Design the insulation between the copper and the steel in a servo motor's slots. Distances are from the motor's axis, along the middle of a slot.

- The slot is 120 long. Its mouth, 4 wide, opens at 47.5 into a space 11 wide, which grows evenly to 23.9 at the floor, at 71.7. The steel's corners are nearly sharp, with a radius of about 0.25.
- Enamelled wire is laid against it by a needle, under tension. The drive supplies 380 V.
- A closing strip 9.4 wide is later pushed in lengthwise behind the mouth.
- At both ends the wire turns over plastic saddles as wide as the tooth, 14.
- The winding may reach 155 °C and is varnished.
- 72,000 a year. Every tenth of thickness costs room for copper.

Aramid paper keeps its strength at 155 °C and takes a crease, so a flat blank from a steel-rule die can be folded hot to the slot's shape. It is 0.25 thick, which costs little of a slot 11 to 24 wide.

The paper covers the floor and both flanks, then folds under the tooth tips in two lips that end at the edges of the mouth. Each lip is about 3.5 wide. The closing strip laps it by 2.7, so no straight gap leads from copper to steel there.

The liner is 127 long and stands 3.5 out of each end of the core. These cuffs cover the sharp edge of the last sheet and stand beside the saddles, where the wire leaves the slot. Strip and varnish hold it, so it needs no fastening of its own.

CAD program (FreeCAD, mm):

```python
"""Slot liner. Class F aramid paper. Its lips fold under the teeth's tips, where the wedge laps them."""

import math
import FreeCAD as App
import Part
from FreeCAD import Vector

CORE_L = 120
SLOTS = 12
TOOTH_W, SLOT_FROM, SLOT_TO, SLOT_MOUTH, SLOT_CORNER = 14, 47.5, 71.7, 4, 0.8
LINER_T, LINER_CUFF = 0.25, 3.5
SLOT_PITCH = 360 / SLOTS


def lean(height, angle):
    return height * math.tan(math.radians(angle))


def outline(points, z=0.0):
    """A closed outline; a third number rounds that corner."""
    corners = [Vector(p[0], p[1], z) for p in points]
    bends = []
    for i, (x, y, *radius) in enumerate(points):
        corner = corners[i]
        if radius:
            r = radius[0]
            back = (corners[i - 1] - corner).normalize()
            ahead = (corners[(i + 1) % len(corners)] - corner).normalize()
            half = back.getAngle(ahead) / 2
            start = corner + back * (r / math.tan(half))
            middle = corner + (back + ahead).normalize() * (r / math.sin(half) - r)
            end = corner + ahead * (r / math.tan(half))
            bends.append([start, middle, end])
        else:
            bends.append([corner])

    edges = []
    for i, bend in enumerate(bends):
        edges.append(Part.LineSegment(bends[i - 1][-1], bend[0]).toShape())
        if len(bend) == 3:
            edges.append(Part.Arc(*bend).toShape())
    return Part.Face(Part.Wire(edges))


def slot_side(inset=0.0):
    """One side of a slot on the X axis, from its mouth along the tooth to its floor; a third number is the liner's radius in that corner."""
    def flank(x):
        return x, lean(x, SLOT_PITCH / 2) - (TOOTH_W / 2 + inset) / math.cos(math.pi / SLOTS), SLOT_CORNER - inset

    return [(SLOT_FROM + inset, SLOT_MOUTH / 2), flank(SLOT_FROM + inset), flank(SLOT_TO - inset)]


def both_sides(points):
    return [(x, -y, *radius) for x, y, *radius in points] + points[::-1]


profile = outline(both_sides(slot_side()) + both_sides(slot_side(LINER_T))[::-1], -(CORE_L / 2 + LINER_CUFF))
liner = profile.extrude(Vector(0, 0, CORE_L + 2 * LINER_CUFF))

result = liner
Part.show(result)
```
